In a pneumatic spot-welding head, this part rides on a linear slider and carries two sprung plungers. The datum is the centre of the slider's face, which has four M3 threads on a 20 mm square. The plungers run vertically, 10 mm either side and 50 mm ahead. Each needs a seat for a 13 mm bush whose flange rests 55 mm below the datum, and above it an M12 x 1 thread for a spring sleeve, whose lower end moves between 15 mm below and 11 mm above the datum. A 4 mm anti-turn pin stands 31 mm ahead for each plunger. The piston rod joins from above, 18 mm ahead, by an 8 mm shoulder screw. An M4 drag screw from the front keeps each sleeve from turning by itself. Two optical switches seat 7 mm ahead, centred 18.5 mm either side, each on two M3 screws 7 mm apart and 18.5 mm below the datum. A post for the weld leads hangs from two M5 screws, 9 mm either side and 7.5 mm ahead, with its top 69 mm below the datum. If the plungers bottom on their bushes, 247 N passes through. The room is 66 mm wide and 66 mm deep, and ends 27 mm above the datum. 300 a year.

Bush and thread of each plunger must share one axis, or the plunger binds. So the carriage is one C-shaped piece of 6061, with seats and threads cut in line in one set-up. At about 0.3 kg it adds little to the moving mass.

A 7 mm back wall bolts to the slider. The lower plate is 14 mm thick and holds bushes and pins; the upper one is 12 mm and gives each sleeve twelve threads.

With 247 N on the bushes, the back wall bends most, where four M3 holes leave 44 mm of its width: 247 x 46.5 / (44 x 7² / 6) = 32 MPa. Thread length and stiffness set the thickness, not strength.

The rod's hole is 9 mm for the 8 mm shoulder, with a 0.2 mm recess, so the joint can float. A 14 mm hole in the lower plate lets a key reach that screw. Small threads take the sleeves' drag screws, the switches and a post below.

The model, in FreeCAD:

```python
"""Carriage. A back wall on the slider, with a lower plate for the bushes and an upper one for the sleeves and the rod.

The origin lies in the plane of the slider's face, 69 mm below the brief's datum; z points up, and ahead is -y.
"""

import FreeCAD as App
import Part
from FreeCAD import Vector

UP = Vector(0, 0, 1)
DOWN = Vector(0, 0, -1)
BACK = Vector(0, 1, 0)
FRONT = Vector(0, -1, 0)
SIDES = (-1, 1)
G18, G14 = 9.7, 13.2  # pipe threads G1/8 and G1/4, ISO 228
PITCH = {3: 0.5, 4: 0.7, 5: 0.8, 6: 1, 8: 1.25, 10: 1.25, 12: 1, 16: 1, 20: 1.5, 28: 1.5, G18: 0.907, G14: 1.337}
CLEAR = {3: 3.4, 4: 4.5, 5: 5.5, 6: 6.6, 8: 9}  # ISO 273, medium


class Holes:
    """Like holes: their mouths, the way they go in, diameter and depth. Kind: drilled, tapped, reamed or flat (bottomed)."""

    def __init__(self, spots, way, d, depth, kind="drilled", blind=False):
        self.spots = spots
        self.way = way
        self.d = d
        self.depth = depth
        self.kind = kind
        self.blind = blind

    @property
    def pilot(self):
        return round(self.d - PITCH[self.d], 2)

    @property
    def pilot_depth(self):
        return self.depth + 3 * PITCH[self.d]


def grid(xs, ys, zs):
    return [Vector(x, y, z) for x in xs for y in ys for z in zs]


def pair(half, middle=0):
    return (middle - half, middle + half)


SEAT = 1
SLIDER_H = 13
SLIDER_HOLES = 20
SLIDER_Z = 73
CYLINDER_Y = -30
CARRIAGE_W, CARRIAGE_D, CARRIAGE_H, CARRIAGE_Z = 56, 62, 94, 4
CARRIAGE_WALL, LOWER_T, UPPER_T = 7, 14, 12
FLOAT, FLOAT_HOLE, ACCESS_D = 0.2, 9, 14  # the rod's floating joint
CARRIAGE_Y = SEAT - SLIDER_H
PLUNGER_X = 10
PLUNGER_Y = -62
BUSH_D = 13
BLOCK_W = 16
PIN_HOLE = 3.98
PIN_Y = 19
FLAG_T = 1
EYE_X = PLUNGER_X + (BLOCK_W + FLAG_T) / 2
EYE_Z = 40
EYE_SCREW_Z = 10.5
EYE_SCREW_X = 3.5
SLEEVE_D = 12
LEAD_POST_D = 15
LEAD_POST_SCREW = 9
CARRIAGE_HOLES = {
    "slider": Holes(grid(pair(SLIDER_HOLES / 2), [0], pair(SLIDER_HOLES / 2, SLIDER_Z - CARRIAGE_Z)), FRONT, CLEAR[3], CARRIAGE_WALL),
    "switches": Holes(grid([x for s in SIDES for x in pair(EYE_SCREW_X, s * EYE_X)], [0], [EYE_Z + EYE_SCREW_Z]), FRONT, 3, CARRIAGE_WALL, "tapped"),
    "bushes": Holes(grid(pair(PLUNGER_X), [PLUNGER_Y - CARRIAGE_Y], [0]), UP, BUSH_D, LOWER_T, "reamed"),
    "sleeves": Holes(grid(pair(PLUNGER_X), [PLUNGER_Y - CARRIAGE_Y], [CARRIAGE_H - UPPER_T]), UP, SLEEVE_D, UPPER_T, "tapped"),
    "pins": Holes(grid(pair(PLUNGER_X), [PLUNGER_Y + PIN_Y - CARRIAGE_Y], [0]), UP, PIN_HOLE, LOWER_T, "reamed"),
    "access": Holes([Vector(0, CYLINDER_Y - CARRIAGE_Y, 0)], UP, ACCESS_D, LOWER_T),
    "joint": Holes([Vector(0, CYLINDER_Y - CARRIAGE_Y, CARRIAGE_H)], DOWN, FLOAT_HOLE, UPPER_T),
    "float": Holes([Vector(0, CYLINDER_Y - CARRIAGE_Y, CARRIAGE_H)], DOWN, ACCESS_D, FLOAT, "flat", True),
    "drag": Holes(grid(pair(PLUNGER_X), [-CARRIAGE_D], [CARRIAGE_H - UPPER_T / 2]), BACK, 4, 8, "tapped", True),
    "post": Holes(grid(pair(LEAD_POST_SCREW), [-LEAD_POST_D / 2], [0]), UP, 5, 9, "tapped", True),
}


def block(xs, ys, zs):
    """A box between two values on each axis."""
    return Part.makeBox(xs[1] - xs[0], ys[1] - ys[0], zs[1] - zs[0], Vector(xs[0], ys[0], zs[0]))


def drill(shape, table):
    """The holes of a table, with the tap drill's run-on under blind threads."""
    for holes in table:
        for spot in holes.spots:
            shape = shape.cut(Part.makeCylinder(holes.d / 2, holes.depth, spot, holes.way))
            if holes.kind == "tapped" and holes.blind:
                shape = shape.cut(Part.makeCylinder(holes.pilot / 2, holes.pilot_depth, spot, holes.way))
    return shape


carriage = block(pair(CARRIAGE_W / 2), (-CARRIAGE_D, 0), (0, CARRIAGE_H))
carriage = carriage.cut(block(pair(CARRIAGE_W / 2), (-CARRIAGE_D, -CARRIAGE_WALL), (LOWER_T, CARRIAGE_H - UPPER_T)))
carriage = drill(carriage, CARRIAGE_HOLES.values())

result = carriage
Part.show(result)
```
